- Covers the opening under a drone's motor pod, and draws the heat from the speed controller inside.
- Datum: the motor's axis and the pod's flat underside; x runs along the arm.
- The opening is a 53 mm circle cut off straight at x = ±20.5 mm: 41 mm in x and 53 mm in y.
- Two M3 screws come from below at x = ±25.5 mm.
- The controller, 24 x 46 mm with its long side in y, stands on two feet 0.8 mm high at y = ±19.5 mm, each tapped M2. Between them a soft thermal pad, 22 x 32 mm, must lie on a flat face.
- The motor draws cooling air up through the pod, and rain must run out.
- It hangs in the propeller's downwash; nothing stands below it.
- Yearly need: 600.

Heat asks for metal, and everything else is flat, so this is a disc laser-cut from 1 mm 6061. The downwash cools its underside.

At 60 mm across it overlaps the opening by 3.5 mm at the long ends and leaves 2.8 mm of metal outside the M3 holes. Those are 3.4 mm holes at x = ±25.5 mm. Two 2.4 mm holes at y = ±19.5 mm take the controller's screws. Its feet then set the thermal pad's squeeze, whatever the torque on the screws.

Air and rain share two slots of 34 x 7 mm, centred at x = ±16.5 mm. They begin 13 mm from the centre, and the pad ends at 11 mm, so the heat path stays whole. They end at 20 mm, inside the opening. Together they open 455 mm².

The model, in build123d:

```python
"""Pod plate. Covers the pod from below, and is the controller's heat sink in the rotor's wash.
z = 0 is the plate's lower face, 1 mm below the pod's underside."""

from build123d import *

M2_CLEAR, M3_CLEAR = 2.4, 3.4
POD_PLATE_D = 60
POD_PLATE_T = 1
VENT, VENT_X = (34, 7), 16.5                   # cooling air in and rain out
POST_X = 25.5
ESC_PITCH = 39

with BuildPart() as plate:
    with BuildSketch():
        Circle(POD_PLATE_D / 2)
        with GridLocations(2 * VENT_X, 0, 2, 1):
            SlotOverall(*VENT, rotation=90, mode=Mode.SUBTRACT)
        with GridLocations(2 * POST_X, 0, 2, 1):
            Circle(M3_CLEAR / 2, mode=Mode.SUBTRACT)
        with GridLocations(0, ESC_PITCH, 1, 2):
            Circle(M2_CLEAR / 2, mode=Mode.SUBTRACT)
    extrude(amount=POD_PLATE_T)

result = plate.part
```
